At the upper rear of a refrigerated cabinet, this panel closes the space for the electrics and holds the fuse plate. Everything is measured from the casing's rear top edge, y from the middle. From that edge a deck slopes down forward at 15°.
- Below the edge: flat on the upright casing, 590 mm wide, with 4.8 mm screws 16 mm down at y = 0, ±122 and ±244. The next panel ends 25.5 mm down.
- Above the edge: square to the deck, outer face 16 mm behind the edge. A hood's 5 mm wall lies on it, with 4.8 x 16 mm screws at y = 0 and ±232, 112 mm up. The hood's sides lean in: 120 mm up, their inner faces are at about y = ±279.
- Fuse plate: 330 x 50 x 1.5 mm, centred at y = 38, 74 mm up, its face sunk 8 mm. Fuse holders (y = 19 to 175), cord (-112) and an earth stud (-72) pass through; six 2.9 mm screws hold it.
- At least 1,500 mm² of vent for the electrics.
- 150 a year.

The panel joins an upright casing to a hood tilted 15°, and sinks a fuse plate between them. The sunk pocket and screw bosses would need several welded pieces in sheet metal. Cast in polyurethane they come in one, and soft tools suit 150 a year. Pocket, bosses and vents face one way, so the tool parts along that direction.

The wall is 4 mm thick and bends by 15° where the two faces meet.

The pocket is 332 x 52 mm, 1 mm larger than the plate all round. It is 9.5 mm deep: 8 mm of recess and the plate itself. Its floor is 7 mm thick to give the small screws thread, with three openings for cord, earth stud and fuses.

A 4 mm wall is also too thin for the hood's screws. Three 12 mm bosses bring the depth to 11 mm, which is what a 16 mm screw has left after the hood's 5 mm wall.

Eight slots of 66 x 3 mm give 1,584 mm² of vent.

The model, in FreeCAD:

```python
"""Top panel, in the deck's frame: the origin is on the casing's rear top edge, x runs down the slope and z stands square to the deck.

PANEL_TOP and TOP_SCREWS give heights above the floor, where that edge is at 1000.
"""

import math
import FreeCAD as App
import Part
from FreeCAD import Vector

FORE = Vector(1, 0, 0)
AFT = Vector(-1, 0, 0)
SIDES = (-1, 1)
PILOT, PANEL_HOLE = 3.7, 5.8  # for the 4.8 tapping screws


def point(frame, x, y, z):
    """A point of a sub-assembly, in the frame that holds it."""
    return frame.multVec(Vector(x, y, z))


def way(frame, direction):
    return frame.Rotation.multVec(direction)


HALF = 295
SHEET = 1.52
BEND = 2
PANEL_TOP = 975
SLOPE = 15
DECK = App.Placement(Vector(0, 0, 1000), App.Rotation(Vector(0, 1, 0), SLOPE))  # x runs down the slope, z = 0 is the deck's underside
REAR_ROW = [122 * k for k in range(-2, 3)]
TOP_SCREWS = [(y, PANEL_TOP + 9) for y in REAR_ROW]
WALL = 5
HOOD_REAR = -21
HOOD_SCREWS = [(y, 112) for y in (-232, 0, 232)]
PANEL_WALL = 4
PANEL_FACE = HOOD_REAR + WALL
FUSE_PLATE, FUSE_MIDDLE, FUSE_FACE = (330, 50), (38, 74), PANEL_FACE + 8
FUSE_SCREWS = [(FUSE_MIDDLE[0] + y, z) for y in (-158, -38, 158) for z in (55, 93)]


def outline(points):
    """A face through (x, y) corners; a third number rounds that corner."""
    corners = [Vector(p[0], p[1], 0) for p in points]
    radii = [sum(p[2:]) for p in points]
    ends = []
    for before, p, after, r in zip(corners[-1:] + corners[:-1], corners, corners[1:] + corners[:1], radii):
        if not r:
            ends.append((p,))
            continue
        a = (before - p).normalize()
        b = (after - p).normalize()
        half = a.getAngle(b) / 2
        middle = (a + b).normalize()
        reach = r / math.tan(half)
        ends.append((p + a * reach, p + middle * (r / math.sin(half) - r), p + b * reach))
    edges = []
    for e, f in zip(ends, ends[1:] + ends[:1]):
        if len(e) > 1:
            edges.append(Part.Arc(*e).toShape())
        if (e[-1] - f[0]).Length > 1e-6:
            edges.append(Part.LineSegment(e[-1], f[0]).toShape())
    return Part.Face(Part.Wire(edges))


def oblong(x0, x1, y0, y1, r=0):
    return [(x0, y0, r), (x1, y0, r), (x1, y1, r), (x0, y1, r)]


def centred(length, width, r=0, at=(0, 0)):
    return oblong(at[0] - length / 2, at[0] + length / 2, at[1] - width / 2, at[1] + width / 2, r)


def along_y(points, y0, y1):
    """An (x, z) outline extruded from y0 to y1; along_x takes (y, z)."""
    face = outline(points)
    face.Placement = App.Placement(Vector(0, y0, 0), App.Rotation(Vector(1, 0, 0), 90))
    return face.extrude(Vector(0, y1 - y0, 0))


def along_x(points, x0, x1):
    face = outline(points)
    face.Placement = App.Placement(Vector(x0, 0, 0), App.Rotation(Vector(1, 1, 1), 120))
    return face.extrude(Vector(x1 - x0, 0, 0))


def rods(places, direction, d, depth):
    return [Part.makeCylinder(d / 2, depth, Vector(*p), direction) for p in places]


def beside(line, t):
    """The polyline that lies t to the left of line."""
    ways = [Vector(b[0] - a[0], b[1] - a[1], 0).normalize() for a, b in zip(line, line[1:])]
    normals = [Vector(-w.y, w.x, 0) for w in ways[:1] + ways + ways[-1:]]
    places = [Vector(p[0], p[1], 0) + (a + b) * (t / (1 + a.dot(b))) for p, a, b in zip(line, normals, normals[1:])]
    return [(p.x, p.y) for p in places]


def folded(line, t, r=BEND):
    """The section of a sheet folded along line, with its thickness to the left."""
    left = [(b[0] - a[0]) * (c[1] - b[1]) > (b[1] - a[1]) * (c[0] - b[0]) for a, b, c in zip(line, line[1:], line[2:])]
    near, far = ([0, *(r + t * (turn == outer) for turn in left), 0] for outer in (True, False))
    return [(*p, k) for p, k in zip(line, near)] + [(*p, k) for p, k in zip(beside(line, t), far)][::-1]


def pocket(w):
    return centred(FUSE_PLATE[0] + 2 + 2 * w, FUSE_PLATE[1] + 2 + 2 * w, 7 + w, FUSE_MIDDLE)


low, high = [point(DECK.inverse(), -PANEL_WALL, 0, z) for z in (PANEL_TOP + 0.5, 1100)]
bend_z = low.z + (high.z - low.z) * (PANEL_FACE - low.x) / (high.x - low.x)
line = [(PANEL_FACE, 120), (PANEL_FACE, bend_z), (low.x, low.z)]

top = along_y(folded(line, PANEL_WALL), 1 - HALF, HALF - 1)
top = top.cut([along_x([(s * HALF, 70), (s * 250, 121), (s * HALF, 121)], -30, 0) for s in SIDES])  # the corners clear the hood's sides
top = top.fuse(along_x(pocket(PANEL_WALL), PANEL_FACE + 1, FUSE_FACE + SHEET + 7))
top = top.cut(along_x(pocket(0), PANEL_FACE, FUSE_FACE + SHEET))
top = top.cut([along_x(oblong(*span, 4), PANEL_FACE, 10) for span in ((-122, -100, 64, 88), (-82, -30, 62, 86), (14, 180, 52, 98))])  # cord, earth, fuses
top = top.cut([along_x(centred(66, 3, 0, (-182, 57 + 6 * k)), PANEL_FACE, 0) for k in range(8)])  # vent
top = top.fuse(rods([(PANEL_FACE + 1, *p) for p in HOOD_SCREWS], FORE, 12, 10))
top = top.cut(rods([(PANEL_FACE, *p) for p in HOOD_SCREWS], FORE, PILOT, 11))
top = top.cut(rods([(FUSE_FACE, *p) for p in FUSE_SCREWS], FORE, 2.3, 10))
top = top.cut(rods([point(DECK.inverse(), 0, *p) for p in TOP_SCREWS], way(DECK.inverse(), AFT), PANEL_HOLE, PANEL_WALL))

result = top.removeSplitter()
Part.show(result)
```
